Background: a robot's wrist has a service window through which its last motor's cable leaves. This part closes the window and carries the cable's coupler and clip.

Origin in the middle of the wrist's sealing face, 124 × 88 mm, y up:
- Window 80 × 44, centred at (0, 10).
- M5 threads in the wrist at (±50, −26) and (±50, 27).
- Coupler at (0, 16): thread M20 × 1.5 through the lid, collar Ø26 outside, nut 24 across flats inside.
- Conduit clip at (0, −32), 46 wide and 24 high, on two M5 screws at x = ±16. The screws reach 5 mm past the clip, and solid wall lies behind.
- A flat gasket goes underneath; IP65.
- Only the pull of a moving cable loads it.
- 200 a year.

A flat plate does all of this, so I laser-cut it from mild steel and powder-coat it. A cast or moulded lid would need a tool and still need threads.

Thickness comes from the clip. Its screws have nothing behind them to take a nut, so they thread into the lid, and 5 mm gives six turns of M5. They end flush with the back and don't press on the wall. The same 5 mm keeps the edge straight between screws 100 apart, so that the gasket stays squeezed.

The plate fills the sealing face, 124 × 88 with corners of 14. It overlaps the window by 22 at each side and 32 below, where the clip's threads lie outside the window. The coupler gets a plain 20.4 hole and is held by its own nut. The four lid screws pass 5.5 holes.

CAD program (CadQuery, mm):

```python
"""Wrist lid."""

import cadquery as cq

CLEARANCE = {3: 3.4, 4: 4.5, 5: 5.5, 6: 6.6, 8: 9, 10: 11, 12: 13.5, 16: 17.5, 20: 22}


def grid(xs, ys):
    return [(x, y) for x in xs for y in ys]


LID_SIZE = (124, 88, 5)
LID_BOLTS = grid((-50, 50), (-26, 27))
LID_GLAND = (0, 16)
LID_CLIP = (0, -32)
CLIP_BOLTS = [(-16, 0), (16, 0)]
GLAND_D = 20

result = (
    cq.Workplane("XY")
    .box(*LID_SIZE, centered=(True, True, False))
    .edges("|Z")
    .fillet(14)
    .faces(">Z")
    .workplane(origin=(0, 0, LID_SIZE[2]))
    .pushPoints([LID_GLAND])
    .hole(GLAND_D + 0.4)
    .pushPoints(LID_BOLTS)
    .hole(CLEARANCE[5])
    # clip screws, M5
    .pushPoints([(LID_CLIP[0] + x, LID_CLIP[1] + y) for x, y in CLIP_BOLTS])
    .hole(5)
)
```
